This bracket closes a servo motor's stator housing, holds the rear bearing and carries the encoder. Positions are from the motor axis, with z backward from the mounting face.

- Frame: 80 square, its corners stepped in to x, y = ±26 to clear four M6 mounting bolts on a 90 circle from 45°; this part follows that outline. Face at z = 42, bore 75.4 H7 from z = 39; a 2.5 dowel at (15, -37.3) clocks the joint; four M3 x 40 tie screws on an 83 circle from 30°, heads on this part.
- Bearing: 28 x 8, z = 39 to 47, sliding, with a wave washer 1.4 high behind it (40 N). Radial load 217 N.
- Resin-covered winding: 36.4 to 69.8 across, ending at z = 45.4.
- Encoder hub: 12 across through the middle; its 22 flange turns from z = 52.
- Encoder body: seat at z = 50, bore 34, three M2.5 on a 54 circle from 30°.
- Cover: face at z = 48, bore 71, four M3 on the 83 circle from 60°.
- Earth core: resin sleeve 6 across at (14.5, 27.5); its ring terminal, 5.7 across, is crimped on before this part is fitted over it; M3 screw at (31, 0).
- Outlet block on top: seat y = 39.7, M2.5 at x = ±7.5, z = 45. Resin neck 7.7 wide, to z = 44.85.
- 20,000 a year.

Hollows, steps and a bearing boss in one piece, 20,000 times a year, call for die-cast A380. Only fits and joint faces are turned, from 0.5 mm of stock.

- **Bearing pocket:** 28 across to z = 48.4, which is the bearing's end plus the washer. The floor behind it is 2.9 thick.
- **Hollow for the winding:** its web starts at z = 45.8, 0.4 behind the resin. The web is 4.2 thick and takes the encoder and earth threads.
- **Boss:** it ends at z = 51.3, 0.7 short of the turning hub flange, and its 33.88 outside centres the encoder body.
- **Cover spigot:** 70.85 across, with a 20° lead-in, so the cover finds its place while a lead hangs from it.
- **Tie screw seats:** sunk to z = 44.7. The 3 mm heads stay 0.3 below the cover's face.
- **Earth way:** 6.5 across, which clears the sleeve.
- **Top:** a notch 8.0 wide clears the resin neck by 0.15 a side. The outlet's threads are blind.

The model, in CadQuery:

```python
"""Rear bracket."""

import math
import cadquery as cq

FLANGE = 80
STEP = 26
STEP_R = 6
EDGE_R = 2.5
FRAME_END = 42
COVER_START = 48
TIE_PCD = 83
TIE_ANGLE = 30
COVER_SCREW_ANGLE = 60
DOWEL_AT = (15, -37.3)
DOWEL_CLEAR = 2.6
LEAD = 0.3  # lead-in chamfer
PLAY = 0.06  # on a pilot's radius, off the spigot
REGISTER_TIGHT = 0.01
STOCK = 0.5  # on cast faces that are machined
CAST_R = 1
PITCH = {2: 0.4, 2.5: 0.45, 3: 0.5}
CLEAR = {2: 2.4, 2.5: 2.9, 3: 3.4}
REAR_BEARING = (12, 17.1, 28, 8)
REAR_BEARING_Z = 39
REAR_BEARING_END = REAR_BEARING_Z + REAR_BEARING[3]
WAVE_H = 1.4
POTTING_PLAY = 0.15
FRAME_BORE = 71
REAR_REGISTER_D = 75.4
NOTCH_W = 7.7
NOTCH_END = 45
REAR_NOTCH_W = NOTCH_W + 2 * POTTING_PLAY
BAND_DRAFT = 1
REAR_SPIGOT_Z = 39.5
WEB_Z = 45.8
DECK_D, DECK_Z = 71, 50
DECK_PLAY, DECK_LEAD, DECK_LEAD_ANGLE = 0.15, 0.8, 20  # the cover finds its spigot from 0.35 aside
REAR_BOSS_D, REAR_BOSS_Z = 34, 51.3
REAR_POCKET_Z = REAR_BEARING_END + WAVE_H
REAR_HOLE = 15
TIE_HEAD_D, TIE_SEAT_Z = 6, 44.7
EARTH_WAY, EARTH_WAY_D = (14.5, 27.5), 6.5  # passes the crimped ring terminal
EARTH_R, EARTH_ANGLE = 31, 0
POST_PCD = 54
POST_ANGLE = 30
OUTLET_W = 20
OUTLET_SCREW = (7.5, 45)
OUTLET_TAP_DEPTH = 4.5
OUTLET_Y, OUTLET_PLAY = 39.7, 0.4  # a flat on frame and rear bracket seats the block metal to metal
FAR = FLANGE  # beyond every piece


def polar(r, angle):
    return r * math.cos(math.radians(angle)), r * math.sin(math.radians(angle))


def circle_of(pcd, count, angle):
    return [polar(pcd / 2, angle + k * 360 / count) for k in range(count)]


def lean(height, angle):
    return height * math.tan(math.radians(angle))


TIES = circle_of(TIE_PCD, 4, TIE_ANGLE)
COVER_SCREWS = circle_of(TIE_PCD, 4, COVER_SCREW_ANGLE)
POSTS = circle_of(POST_PCD, 3, POST_ANGLE)
EARTH_SCREW = polar(EARTH_R, EARTH_ANGLE)


def body_outline():
    """The section that frame, brackets and cover share."""
    inner = STEP + 1
    return (
        cq.Sketch()
        .rect(FLANGE, 2 * STEP)
        .rect(2 * STEP, FLANGE)
        .clean()
        .reset()
        .vertices(cq.selectors.BoxSelector((-inner, -inner, -1), (inner, inner, 1)))
        .fillet(STEP_R)
        .reset()
        .vertices(">X or <X or >Y or <Y")
        .fillet(EDGE_R)
        .reset()
    )


def drafted_body(start, end, angle):
    return cq.Workplane("XY", origin=(0, 0, start)).placeSketch(body_outline()).extrude(end - start, taper=angle)


def turned(points, rounded=(), radius=CAST_R):
    """A half section (radius, z) revolved about Z, with the numbered corners rounded."""
    half = cq.Sketch().polygon([*points, points[0]])
    for k in rounded:
        half = half.reset().vertices(cq.selectors.NearestToPointSelector((*points[k], 0))).fillet(radius)
    return cq.Workplane("XZ").placeSketch(half.reset()).revolve(360, (0, 0, 0), (0, 1, 0))


def outlet_tap(x, z, d, depth, core):
    """A blind hole from the outlet's seat inward, ending in the point of its drill."""
    return (
        cq.Workplane("XY", origin=(x, OUTLET_Y, z))
        .polyline([(0, 0), (d / 2, 0), (d / 2, -depth), (core / 2, -depth), (0, -depth - lean(core / 2, 31))])
        .close()
        .revolve(360, (0, 0, 0), (0, 1, 0))
    )


REAR_SPIGOT_R = (REAR_REGISTER_D + REGISTER_TIGHT) / 2
REAR_SPIGOT = [(REAR_SPIGOT_R - LEAD, REAR_SPIGOT_Z), (REAR_SPIGOT_R, REAR_SPIGOT_Z + LEAD), (REAR_SPIGOT_R, FRAME_END)]
REAR_SEAT = [(REAR_BEARING[2] / 2 + 0.5, REAR_SPIGOT_Z), (REAR_BEARING[2] / 2, REAR_SPIGOT_Z + 0.5), (REAR_BEARING[2] / 2, REAR_POCKET_Z), (REAR_HOLE / 2, REAR_POCKET_Z), (REAR_HOLE / 2, REAR_BOSS_Z)]
DECK_R, REAR_BOSS_R = (DECK_D - DECK_PLAY) / 2, (REAR_BOSS_D - 2 * PLAY) / 2
REAR_DECK = [(REAR_BOSS_R - LEAD, REAR_BOSS_Z), (REAR_BOSS_R, REAR_BOSS_Z - LEAD), (REAR_BOSS_R, DECK_Z), (DECK_R - lean(DECK_LEAD, DECK_LEAD_ANGLE), DECK_Z), (DECK_R, DECK_Z - DECK_LEAD), (DECK_R, COVER_START)]


def outlet_seat():
    return cq.Workplane("XY", origin=(0, OUTLET_Y, 0)).box(OUTLET_W + 2 * OUTLET_PLAY, FAR, FAR, centered=(True, False, False))


def rear_casting():
    """The rear bracket as it leaves the die."""
    face, back, nose = FRAME_END - STOCK, COVER_START + STOCK, REAR_SPIGOT_Z - STOCK
    deck, top, floor = DECK_Z + STOCK, REAR_BOSS_Z + STOCK, REAR_POCKET_Z - STOCK
    rim = REAR_REGISTER_D / 2 + 1.3
    rounds = [(0, nose), (REAR_REGISTER_D / 2 + 0.35, nose), (REAR_REGISTER_D / 2 + STOCK, face), (rim, face), (rim, back), (DECK_D / 2 + STOCK, back), (DECK_D / 2 + 0.35, deck),
              (REAR_BOSS_D / 2 + STOCK, deck), (REAR_BOSS_D / 2 + 0.35, top), (0, top)]
    casting = drafted_body(face, back, BAND_DRAFT).union(turned(rounds, (2, 5, 7), 0.6))
    # the hollow for the coil ends and their board
    hollow = [(REAR_BOSS_D / 2 - 0.4, nose), (REAR_BOSS_D / 2 + 0.1, WEB_Z), (FRAME_BORE / 2 - 0.8, WEB_Z), (FRAME_BORE / 2, nose)]
    bore = [(0, nose), (REAR_BEARING[2] / 2 - 0.3, nose), (REAR_BEARING[2] / 2 - 0.8, floor), (REAR_HOLE / 2 - 0.65, floor), (REAR_HOLE / 2 - 0.35, top), (0, top)]
    return casting.cut(turned(hollow, (1, 2))).cut(turned(bore, (2,), 0.8))


bracket = (
    rear_casting()
    .cut(turned([(0, 0), (0, REAR_BOSS_Z), *REAR_SEAT[::-1], *REAR_SPIGOT, (FAR, FRAME_END), (FAR, 0)]))
    .cut(turned([(0, REAR_BOSS_Z), *REAR_DECK, (FAR, COVER_START), (FAR, FAR), (0, FAR)]))
)
bracket = (
    bracket.copyWorkplane(cq.Workplane("XY", origin=(0, 0, COVER_START)))
    .pushPoints(TIES)
    .cboreHole(CLEAR[3], TIE_HEAD_D, COVER_START - TIE_SEAT_Z)
)
deck_plane = cq.Workplane("XY", origin=(0, 0, DECK_Z))
bracket = bracket.copyWorkplane(deck_plane).pushPoints([*COVER_SCREWS, EARTH_SCREW]).hole(3)
bracket = bracket.copyWorkplane(deck_plane).pushPoints(POSTS).hole(2.5)
bracket = bracket.copyWorkplane(deck_plane).pushPoints([EARTH_WAY]).cskHole(EARTH_WAY_D, EARTH_WAY_D + 2 * LEAD, 90)
bracket = bracket.copyWorkplane(deck_plane).pushPoints([DOWEL_AT]).hole(DOWEL_CLEAR)

notch = cq.Workplane("XY", origin=(0, FLANGE / 2 - 2, 0)).box(REAR_NOTCH_W, 12, NOTCH_END, centered=(True, True, False))
bracket = bracket.cut(outlet_seat()).cut(notch)
for side in (-1, 1):
    bracket = bracket.cut(outlet_tap(side * OUTLET_SCREW[0], OUTLET_SCREW[1], 2.5, OUTLET_TAP_DEPTH, 2.5 - PITCH[2.5]))

result = bracket
```
